Water must stay out of an electronics case that is worn in the shower and the pool. The joint to be sealed lies between a moulded case and a hollow metal lid with a flat flange, drawn together by six M2.5 screws until their flanges meet. The case's mouth is 36.6 × 77.6 mm. Round it runs a recess 1.2 mm deep, bounded outside by a wall of 42 × 83 mm with 4 mm corners and open toward the mouth. A battery 34 mm wide stands in the middle of the mouth and must not be touched. The case is opened for repair. One goes into each of 1,000 products a year.

The joint is flat and the screws are small, so a soft silicone ring, die-cut from sheet, seals it without a mould.

Sheet of 1.5 mm in a recess 1.2 mm deep is squeezed by 20 % when the flanges meet. The flanges stop the travel, so the screws cannot crush it.

The ring is 2.5 mm wide and starts flush with the mouth, which leaves 0.2 mm to the outer wall for laying it in. Squeezed, its section of 3.75 mm² spreads to 3.1 mm, while the recess is 2.7 mm wide. The last 0.4 mm bulges into the mouth and stays 0.9 mm from the battery. The outer corners follow the recess at 4 mm, and the inner ones are 1.5 mm.

CAD program (FreeCAD, mm):

```python
"""Gasket."""

import math

import FreeCAD as App
import Part
from FreeCAD import Vector

CASE_WALL = 1.2
BOARD_CASE = (39, 80, 9.8)
GASKET = (2.5, 1.5)
GASKET_R = 1.5


def rounded_rectangle(width, length, radius):
    x, y = width / 2 - radius, length / 2 - radius
    corners = []
    for i, centre in enumerate([Vector(x, y, 0), Vector(-x, y, 0), Vector(-x, -y, 0), Vector(x, -y, 0)]):
        angles = [math.radians(90 * i + turn) for turn in (0, 45, 90)]
        corners.append([centre + Vector(radius * math.cos(a), radius * math.sin(a), 0) for a in angles])
    edges = []
    for i, points in enumerate(corners):
        edges.append(Part.Arc(*points).toShape())
        edges.append(Part.LineSegment(points[2], corners[(i + 1) % 4][0]).toShape())
    return Part.Face(Part.Wire(edges))


def gasket_outline(play=0):
    width, length = (size - 2 * CASE_WALL for size in BOARD_CASE[:2])
    outer = rounded_rectangle(width + 2 * (GASKET[0] + play), length + 2 * (GASKET[0] + play), GASKET_R + GASKET[0])
    inner = rounded_rectangle(width - 2 * play, length - 2 * play, GASKET_R)
    return outer.cut(inner).Faces[0]


result = gasket_outline().extrude(Vector(0, 0, GASKET[1]))
Part.show(result)
```
